A robot's gripper carries castings of up to 140 kg on a flat steel jaw. We need a facing between the two, one per robot and 500 a year.

The jaw has a pocket for it, 180.4 x 50.4 mm and 1.5 mm deep, with corners of 7 mm radius. The pocket's middle lies 384 mm in front of the tool flange, and the castings balance at about 350 mm. Near the jaw's tip, at 518 mm, two steel screw heads stand 2.2 mm above the jaw. Side fingers steady the casting, but the facing has to supply about half of the grip along the jaw, some 820 N, when the arm brakes or swings. The casting must not touch the steel or be marked. Surfaces are rough and may carry a film of oil.

The grip decides the material. With 1,373 N resting on the facing, 820 N lengthwise calls for a friction of 0.6. Nitrile rubber can give that on a dry, rough casting, and oil doesn't swell it. On an oily one the friction has to be tested.

The outline follows the pocket: 180 x 50 mm with 7 mm corners, which leaves 0.2 mm all round for glue and for the die's spread. The pocket's edge takes the push, so the glue line isn't sheared alone.

I make it 6 mm thick. Of that, 1.5 mm sits in the pocket and 4.5 stands above the steel. The casting won't rock on that, and it clears the screw heads at the jaw's tip by 2.3 mm, before the rubber gives. A facing of 4 mm would clear them by only 0.3 mm, and a rough casting that reaches over them could touch steel. The mean pressure is only 0.15 MPa.

It is cut from sheet in one stroke on a steel-rule die, and a worn one can be peeled out and replaced.

The model, in FreeCAD:

```python
"""Jaw pad. The origin is the middle of its underside, on the pocket's floor; x runs along the jaw, away from the tool flange."""

import FreeCAD as App
import Part
from FreeCAD import Vector

JAW_PAD = (180, 50, 7)
JAW_PAD_T = 6  # 1.5 in the pocket; the rest lifts the casting clear of the screw heads at the jaw's tip

width, height, radius = JAW_PAD
thickness = JAW_PAD_T

pad = Part.makeBox(width, height, thickness, Vector(-width / 2, -height / 2, 0))
corners = [e for e in pad.Edges if e.BoundBox.ZLength > thickness / 2]
pad = pad.makeFillet(radius, corners)

result = pad
Part.show(result)
```
